This piece joins a gear motor to a worm, shuts in the worm's thrust bearing, and fixes both to the housing of a turret or arm axis. Distances run along the worm's axis from the middle of its mesh. The bearing, 8 × 19 × 6 mm, lies from 17 to 23 mm. A cage holds its first 3.5 mm and ends at 20.5 mm in a 22 mm square face, with four M2 clearance holes on a 16.4 mm square. A circlip, 14 mm over its lugs, follows the bearing.

The motor's face is at 36 mm: 22 mm body, 12 mm pilot, two M2 threads on an 18 mm circle. The 8 mm worm reaches 34 mm, and its set screw at 29 mm must be reached from the side. The housing's flat runs 11 mm from the axis. Thrust is 410 N either way, in greased, dry surroundings, and 60 are needed a year.

Bearing and motor must share one axis, so the bearing's seat and the motor's pilot bore are cut in one set-up, in a block milled from 6061 plate. It is 15.5 mm long, which fills the space between cage and motor, and 22 mm high, like the motor, so it adds no height.

The seat takes the bearing's last 2.5 mm. Behind it a 15.5 mm bore clears the circlip and leaves a ring for the thrust, about 82 mm² once the slots for the motor's screws are cut: 410 / 82 = 5 MPa.

Two M2.5 screws hold the block down. Two 2.5 mm pins beside them take the thrust, 205 N each, so it doesn't hang on friction under the screws. The screw heads sit in open pockets. Slots from above and below let the motor's screws in from the cage side, with 8.5 mm of metal under their heads. A 3.5 mm cross hole at 29 mm passes the key for the set screw. The M2.5 screws cross this hole, so the set screw must be tightened before they go in, and they must come out before it can be reached again.

The model, in build123d:

```python
"""Worm block. Holds the motor, and shuts the thrust bearing in."""

import math
from build123d import *

PITCH = {2: 0.4, 2.5: 0.45, 3: 0.5, 4: 0.7, 5: 0.8, 6: 1}
CLEAR = {2: 2.2, 2.5: 2.9, 3: 3.4}
COUNTERBORE = 5
B6800 = (10, 19, 5, 12.9)
B686 = (6, 13, 5, 8.2)
B698 = (8, 19, 6, 11.5)
B6804 = (20, 32, 7, 23.8)
BOND = 0.03
SEAT_6800, SEAT_686, SEAT_698, SEAT_6804 = (size[1] + BOND for size in (B6800, B686, B698, B6804))
WORM_SCREW_X = 29
FIXED_BEARING = 17
WORM_CLIP = FIXED_BEARING + B698[2]
CAGE_PITCH = 16.4
CAGE_THREAD = 4.2
BLOCK_X = 20.5
BLOCK_END = 36
BLOCK_W = 24
BLOCK_H = 22
BLOCK_SEAT = 6
CLIP_ROOM, MOTOR_SLOT, KEY_HOLE = (15.5, 4), (4, 27.5), 3.5  # for the circlip: bore, depth; for the motor's screws: width, floor
BLOCK_SCREWS, BLOCK_PINS = ([(x, b * 9) for b in (-1, 1)] for x in (WORM_SCREW_X, 33))
MOTOR_PILOT = 12
MOTOR_PCD = 18
PIN_D = 2.5
FACING = {"+Z": (0, 0, 0), "-Z": (180, 0, 0), "+Y": (-90, 0, 0), "-Y": (90, 0, 0), "+X": (0, 90, 0), "-X": (0, -90, 0)}
DOWN = (Align.CENTER, Align.CENTER, Align.MAX)


def at(x=0, y=0, z=0, facing="+Z", spin=0):
    """A place whose z axis faces that way, spun about it."""
    return Pos(x, y, z) * Rot(*FACING[facing]) * Rot(0, 0, spin)


def polar(r, angle):
    return r * math.cos(math.radians(angle)), r * math.sin(math.radians(angle))


def bolt_circle(pcd, count, start=45):
    return [polar(pcd / 2, start + k * 360 / count) for k in range(count)]


MOTOR_SCREWS = bolt_circle(MOTOR_PCD, 2, 0)
CAGE_SCREWS = [(a * CAGE_PITCH / 2, b * CAGE_PITCH / 2) for a in (-1, 1) for b in (-1, 1)]


def drill(d, depth):
    Cylinder(d / 2, depth, align=DOWN, mode=Mode.SUBTRACT)


def pilot_depth(d, depth):
    return depth + 1.5 * PITCH[d] + 0.1


def tap(d, depth):
    """A blind thread with its drilled run-out."""
    drill(d, depth)
    drill(d - PITCH[d], pilot_depth(d, depth))


def plate(x0, x1, width, r, y=0):
    with BuildSketch() as flat:
        with Locations(((x0 + x1) / 2, y)):
            RectangleRounded(x1 - x0, width, r)
    return flat.sketch


length = BLOCK_END - BLOCK_X
with BuildPart() as block:
    with Locations((BLOCK_X + length / 2, 0, 0)):
        Box(length, BLOCK_W, BLOCK_H)
    with Locations(at(BLOCK_X, facing="-X")):
        drill(SEAT_698, WORM_CLIP - BLOCK_X)
        drill(*CLIP_ROOM)
        drill(MOTOR_PILOT, length)
        with Locations(*MOTOR_SCREWS):
            drill(CLEAR[2], length)
        with Locations(*CAGE_SCREWS):
            tap(2, CAGE_THREAD)
    with BuildSketch(Plane.YZ.offset(BLOCK_X)):  # for the heads of the motor's screws
        with GridLocations(0, MOTOR_PCD + MOTOR_SLOT[0], 1, 2):
            SlotCenterToCenter(MOTOR_SLOT[0], MOTOR_SLOT[0], rotation=90)
    extrude(amount=MOTOR_SLOT[1] - BLOCK_X, mode=Mode.SUBTRACT)
    with BuildSketch(Plane.XY.offset(BLOCK_SEAT)):  # for the heads of its own
        for x, y in BLOCK_SCREWS:
            add(plate(x - COUNTERBORE / 2, BLOCK_END + COUNTERBORE, 2 * COUNTERBORE, COUNTERBORE / 2, y + math.copysign(COUNTERBORE / 2, y)))
    extrude(amount=BLOCK_H / 2, mode=Mode.SUBTRACT)
    for d, places in ((CLEAR[2.5], BLOCK_SCREWS), (PIN_D, BLOCK_PINS)):
        with Locations(*[(x, y, BLOCK_SEAT) for x, y in places]):
            drill(d, BLOCK_H)
    with Locations(at(WORM_SCREW_X, BLOCK_W / 2, 0, "+Y")):  # the key reaches the worm's set screw here
        drill(KEY_HOLE, BLOCK_W)

result = block.part
```
